Inside a vacuum interrupter, the brazed joint between ceramic tube and metal end cap must be kept from metal vapour and from a concentrated electric field. Design the shield that does this at both ends; 9,000 a year.

Datum is the end cap's inner face, to which the shield is brazed. The joint lies 10.5 mm in from it, at the ceramic's end; the ceramic's bore is Ø76. On the axis, a bellows Ø42 passes at one end and a stem collar Ø40 at the other. A floating shield Ø68 begins 26.5 mm from the datum, and you should stay 8 mm or more away from it. At one end, a getter strip of 12 x 4 mm is welded to your part.

It sees a brazing furnace, then high vacuum for decades. There is no mechanical load.

A shallow cup does the job: its floor lies on the cap, and its wall stands between arc and joint. At 16 mm long it reaches 5.5 mm past the joint and stays 10.5 mm from the floating shield.

The outside is Ø66, which leaves 5 mm to the ceramic all round. The hole is Ø43, so the same cup passes both the bellows and the stem collar, and one tool serves both ends. Between the hole and the bend, the floor has 6.5 mm of flat, enough for the 4 mm getter strip.

The cup is drawn in one stroke from 1 mm stainless 304, which withstands the furnace and gives off little gas. The bend has an inside radius of 4 mm. That suits the draw; the field hardly asks for it, as this corner lies against the cap and at its potential.

The field gathers at the free rim instead, which faces the floating shield. Two square edges would concentrate it there, and a burr still more. So once the cup is trimmed to length, its rim is rounded to a full radius of 0.5 mm, half the sheet's thickness, and left free of burrs.

CAD program (CadQuery, mm):

```python
"""End shield."""

import cadquery as cq

SHIELD_T = 1
SHIELD_BEND = 4
END_SHIELD = (43, 66, 16)


def shield_cup(hole, outside, length):
    """A drawn cup that hangs from z = 0."""
    r, t = outside / 2, SHIELD_T
    bend_r, bend_z = r - t - SHIELD_BEND, -t - SHIELD_BEND
    return (
        cq.Workplane("XZ")
        .moveTo(hole / 2, 0)
        .lineTo(hole / 2, -t)
        .lineTo(bend_r, -t)
        .tangentArcPoint((r - t, bend_z), relative=False)
        .lineTo(r - t, t / 2 - length)
        .threePointArc((r - t / 2, -length), (r, t / 2 - length))  # full radius on the rim, free of burrs
        .lineTo(r, bend_z)
        .tangentArcPoint((bend_r, 0), relative=False)
        .close()
        .revolve(360, (0, 0, 0), (0, 1, 0))
    )


result = shield_cup(*END_SHIELD)
```
